The hob drive of our gear hobbing machine has a 22 kW motor that can't follow the peaks of the cut. I need a flywheel on its intermediate shaft with at least 0.9 kg m² of inertia.

Take the shaft's shoulder as zero. From there the seat is 55.03 mm in diameter and 70 mm long. Its parallel key is 16 × 10 mm, 63 mm long with round ends, centred at 35 mm; its top lies 31.5 mm from the axis. A pump's tang enters a slot in the shaft's end, so leave that end open.

The closed housing is 386 mm across inside. Screw heads behind the shoulder reach to -8 mm, the lid's inner face is at +76 mm, and the ends of the pump's screws stand out of it to +74 mm. A seal keeps the gear oil out. The shaft turns at up to 940 rpm, and torque pulses reach 700 N m. We build 12 machines a year, with one flywheel each.

Inertia rises with the fourth power of diameter but only in proportion to width, so I use the housing's diameter first. A plain disc of 370 mm leaves 8 mm all round. At 70 mm wide it ends level with the shaft and clears the lid by 6 mm and the screw ends by 4 mm. It weighs 58 kg, and ½ × 58 × 0.185² gives 1.0 kg m².

The rim runs at only 18 m/s, so the key decides the material. 700 N m at 27.5 mm radius is 25 kN; on 47 mm of straight key standing 4 mm into the hub, that is 135 MPa, which C45 takes without heat treatment.

The disc is turned all over on a vertical lathe, the keyway broached and two holes tapped in the outer face. The 55 mm bore grips the seat by 0.03 mm, with 1 mm lead-ins for pressing on. The keyway's floor lies 31.8 mm from the axis, 0.3 mm over the key, so the key can't push the disc off centre. Balancing comes last, because the keyway removes metal from one side.

A smooth disc couldn't be lifted in or pulled off safely: it weighs 58 kg and has only 8 mm round it in the housing, so neither a sling nor a puller could hold it. The outer face therefore has two M16 threads, 30 mm deep, opposite each other on a 120 mm circle. They take one bracket, which reaches over the housing to hang the disc upright from a hoist, and carries the puller's spindle in its middle. The seat grips to its end, so the disc must still hang from the hoist when it leaves the shaft. Breaking the 0.03 mm grip takes up to 90 kN, or 45 kN a screw; an M16 screw of class 8.8 holds 91 kN.

The part in build123d (millimetres):

```python
"""Flywheel."""

import math
from build123d import *

KEYS = {35: (10, 8, 5), 48: (14, 9, 5.5), 50: (14, 9, 5.5), 55: (16, 10, 6), 70: (20, 12, 7.5), 80: (22, 14, 9), 110: (28, 16, 10)}  # DIN 6885: wide, high, deep in the shaft
KEY_ROOM = 0.3
LEAD_IN = 1
PX = (1, 0, 0)
PY = (0, 1, 0)
PZ = (0, 0, 1)
CUT = Mode.SUBTRACT


def square_to(axis, at):
    """The plane across an axis; its own x and y are the next two axes."""
    z, x = {"X": (PX, PY), "Y": (PY, PZ), "Z": (PZ, PX)}[axis]
    return Plane(Vector(z) * at, x, z)


def span(middle, long):
    return middle - long / 2, middle + long / 2


def mid(between):
    return sum(between) / 2


def extent(between):
    return between[1] - between[0]


def rectangle(us, vs, radius=0):
    return [(u, v, radius)[:3 if radius else 2] for u, v in ((us[0], vs[0]), (us[1], vs[0]), (us[1], vs[1]), (us[0], vs[1]))]


def outline(points):
    """A face from its corners (u, v) or, rounded, (u, v, radius)."""
    points = [tuple(p) for p in points]
    if sum(a[0] * b[1] - a[1] * b[0] for a, b in zip(points, points[1:] + points[:1])) < 0:
        points.reverse()
    corners, turns = [Vector(*p[:2]) for p in points], []
    for k, (corner, point) in enumerate(zip(corners, points)):
        if len(point) < 3 or not point[2]:
            turns.append([corner])
            continue
        back, on = ((corners[n % len(corners)] - corner).normalized() for n in (k - 1, k + 1))
        half = math.acos(back.dot(on)) / 2
        leg = point[2] / math.tan(half)
        turns.append([corner + back * leg, corner + (back + on).normalized() * point[2] * (1 / math.sin(half) - 1), corner + on * leg])
    edges = []
    for turn, following in zip(turns, turns[1:] + turns[:1]):
        edges += [Edge.make_three_point_arc(*turn)] if len(turn) > 1 else []
        edges += [Edge.make_line(turn[-1], following[0])] if (turn[-1] - following[0]).length > 1e-6 else []
    return Face(Wire(edges))


def prism(axis, between, *shapes, mode=Mode.ADD):
    """Outlines across an axis, extruded between two values on it."""
    plane = square_to(axis, min(between))
    extrude([plane * (s if isinstance(s, Face) else outline(s)) for s in shapes], abs(extent(between)), dir=plane.z_dir, mode=mode)


def block(xs, ys, zs, radius=0, mode=Mode.ADD):
    prism("Z", zs, rectangle(xs, ys, radius), mode=mode)


def turned(points, axis="Z", mode=Mode.ADD):
    """A half section of (radius, place on the axis), revolved."""
    revolve((Plane.XZ if axis == "Z" else Plane.YX) * outline(points), Axis.Z if axis == "Z" else Axis.X, mode=mode)


def stepped(start, *steps):
    """The outside of a shaft from steps (diameter, up to), with a lead-in at both ends."""
    points = [p for (d, to), at in zip(steps, [start, *(to for _, to in steps)]) for p in ((d / 2, at), (d / 2, to))]
    (r0, z0), (r1, z1) = points[0], points[-1]
    return [(0, z0), (r0 - LEAD_IN, z0), (r0, z0 + LEAD_IN), *points[1:-1], (r1, z1 - LEAD_IN), (r1 - LEAD_IN, z1), (0, z1)]


def bore_wall(d, between):
    """The inside of a hub, from the top down, with a lead-in at both ends."""
    return [(d / 2 + LEAD_IN, between[1]), (d / 2, between[1] - LEAD_IN), (d / 2, between[0] + LEAD_IN), (d / 2 + LEAD_IN, between[0])]


def keyed_bore(d, between, section=None, room=KEY_ROOM):
    wide, high, deep = section or KEYS[d]
    turned([(0, between[0]), (0, between[1]), *bore_wall(d, between)], mode=CUT)
    block((0, d / 2 - deep + high + room), span(0, wide), between, mode=CUT)


FLYWHEEL_D = 370
FLYWHEEL_Y = (1040, 1110)
FLYWHEEL_KEY = (55, 63, mid(FLYWHEEL_Y))
LIFTING = (14, 36, 120)  # two threads M16, 30 deep, for the bracket: tapping drill, its depth, their circle

with BuildPart() as flywheel:
    turned(stepped(0, (FLYWHEEL_D, extent(FLYWHEEL_Y))))
    keyed_bore(FLYWHEEL_KEY[0], (0, extent(FLYWHEEL_Y)))
    drill, deep, circle = LIFTING
    prism("Z", (extent(FLYWHEEL_Y) - deep, extent(FLYWHEEL_Y)), *[Pos(0, y) * Face(Wire.make_circle(drill / 2)) for y in span(0, circle)], mode=CUT)

result = flywheel.part
```
